A servo motor's rotor core is 35 mm long and is built from 100 of these sheets in two equal packs, so 5,000,000 are needed a year. On each pack ten magnets, 4 mm wide, are glued at radius 7.5 mm, every 36°, and the two rows must stand 3° apart to cut cogging; the shaft is 10.02 mm across, with a groove 2 mm wide whose floor lies 4.35 mm from the axis, the same for both packs. The core passes 0.96 N m and turns at up to 5000 r/min.

Five million a year from one die is better than two kinds of sheet, so one shape has to give both rows. The key lies 1.5° off the middle of a pole. Turning one pack over puts its magnets 1.5° the other way, and the rows end up 3° apart.

Fifty sheets of M270-35A, 0.35 mm thick, make each 17.5 mm pack. Three half-sheared dimples of 0.9 mm lock each sheet to the next in the die.

Ten ribs, 0.5 mm wide and 0.4 mm high, place the magnets and back up their glue; the gap between the magnets' feet is 0.66 mm. At peak torque the ribs see only 0.96 / 0.0077 / 350 mm = 0.36 N per mm of length. The 10.00 mm bore presses on the shaft by 0.02 mm, and the key, 1.96 mm wide, clears the groove's floor by 0.1 mm. One die cuts bore and outline, so they run true.

The model, in build123d:

```python
"""Rotor lamination. Its key lies along x, half the rows' skew off the middle of a pole."""

import math
from build123d import *

SHEET_T = 0.35
DIMPLE_D, DIMPLE_H, DIMPLE_GRIP = 0.9, 0.2, 0.02  # half-sheared pegs, by which the die locks the sheets into a pack
POLES = 10
ROW_SKEW = 3
CORE_D, CORE_BORE, RIB_W, RIB_H = 15, 10, 0.5, 0.4
CORE_KEY_W, CORE_KEY_TIP, ROTOR_DIMPLE_R, ROTOR_DIMPLES = 1.96, 4.45, 6.3, [60, 180, 300]


def polar(radius, angle):
    return radius * math.cos(math.radians(angle)), radius * math.sin(math.radians(angle))


def level(z):
    return Plane.XY.offset(z)


def discs(z, diameter, centres=((0, 0),), bore=0):
    with BuildSketch(level(z)) as sketch:
        with Locations(*centres):
            Circle(diameter / 2)
            if bore:
                Circle(bore / 2, mode=Mode.SUBTRACT)
    return sketch.sketch


def interlocked(outline, dimples):
    """A sheet with a pit below and a peg above at each dimple."""
    with BuildPart() as sheet:
        extrude(outline, SHEET_T)
        extrude(discs(0, DIMPLE_D, dimples), DIMPLE_H, mode=Mode.SUBTRACT)
        extrude(discs(SHEET_T, DIMPLE_D + DIMPLE_GRIP, dimples), DIMPLE_H)
    return sheet.part


with BuildSketch() as outline:
    Circle(CORE_D / 2)
    with PolarLocations(CORE_D / 2, POLES, 180 / POLES + ROW_SKEW / 2):
        Rectangle(2 * RIB_H, RIB_W)
    Circle(CORE_BORE / 2, mode=Mode.SUBTRACT)
    with Locations((CORE_KEY_TIP, 0)):
        Rectangle(1, CORE_KEY_W, align=(Align.MIN, Align.CENTER))

result = interlocked(outline.sketch, [polar(ROTOR_DIMPLE_R, angle) for angle in ROTOR_DIMPLES])
```
